- Seat for the flight pack of a small indoor quadcopter; the pilot straps a pack on before each period.
- Positions count from the plate's centre, x along the pack.
- Pack: 60 x 30 x 17 mm, 58 g, soft-skinned, standing on the top face on one of its 60 x 17 mm sides, 30 mm high and 17 mm wide across y.
- Strap: 15 mm wide and 1.2 thick, passing under the plate and up on both sides of the centre.
- Four M2 screws with 90° countersunk heads, 4.5 mm across, at radius 18 on the x and y axes. Nuts 1.6 mm high hold the plate off the frame below.
- Worst load: 57 N lifting the pack off the plate, when the drone lands upside down from 1 m.
- 5,000 a year.

The load is small and the part is flat, so a 2 mm phenolic sheet, routed and drilled, is enough. The countersinks go 1.15 mm deep, which sets the screw heads flush under the soft pack and leaves 0.85 mm of sheet beneath.

The strap needs two slots, 17.6 x 2.6 mm, at y ±10. They cut the section there to 14.4 mm. If the two screws on the y axis held the pack alone, 28.5 N x 8 mm on 14.4 x 2 mm would give 24 MPa, against roughly 100 for the laminate. The 1.6 mm gap under the plate takes the 1.2 mm strap.

The outline is a blunt diamond 43 mm across, which puts material round the four screws and little elsewhere. It has a triangular window fore and aft.

CAD program (CadQuery, mm):

```python
"""Battery plate."""

import math
import cadquery as cq

M2_CLEAR = 2.2
SINK_D = 4.5
DECK_R, DECK_END_W = 21.5, 9
STACK_PITCH = 25.5  # standard pattern of combined flight controllers
STACK_R = STACK_PITCH / math.sqrt(2)
INSIDE_R = 1.2
PLATE_T = 2
ARROW_X, ARROW_L, ARROW_W, ARROW_R = 9.6, 5.6, 9, 0.8
SLOT_Y, SLOT_L, SLOT_W = 10, 17.6, 2.6


def polar(r, angle):
    return cq.Vector(r * math.cos(math.radians(angle)), r * math.sin(math.radians(angle)), 0)


def deck():
    """The blunt diamond that the frame's middle and the battery plate share."""
    corners = [polar(DECK_R, a) + polar(side * DECK_END_W / 2, a + 90) for a in range(0, 360, 90) for side in (-1, 1)]
    return cq.Workplane("XY").polyline(corners).close().extrude(PLATE_T).edges("|Z").fillet(2 * INSIDE_R)


STACK_HOLES = [polar(STACK_R, a) for a in range(0, 360, 90)]


def plate_windows():
    arrow = (
        cq.Workplane("XY")
        .polyline([(ARROW_X, -ARROW_W / 2), (ARROW_X + ARROW_L, 0), (ARROW_X, ARROW_W / 2)])
        .close()
        .extrude(PLATE_T)
        .edges("|Z")
        .fillet(ARROW_R)
    )
    slots = cq.Workplane("XY").rarray(1, 2 * SLOT_Y, 1, 2).slot2D(SLOT_L, SLOT_W).extrude(PLATE_T)
    return slots.union(arrow).union(arrow.mirror("YZ"))


plate = (
    deck()
    .cut(plate_windows())
    .faces(">Z")
    .workplane(origin=(0, 0, PLATE_T))
    .pushPoints(STACK_HOLES)
    .cskHole(M2_CLEAR, SINK_D, 90)
)

result = plate
```
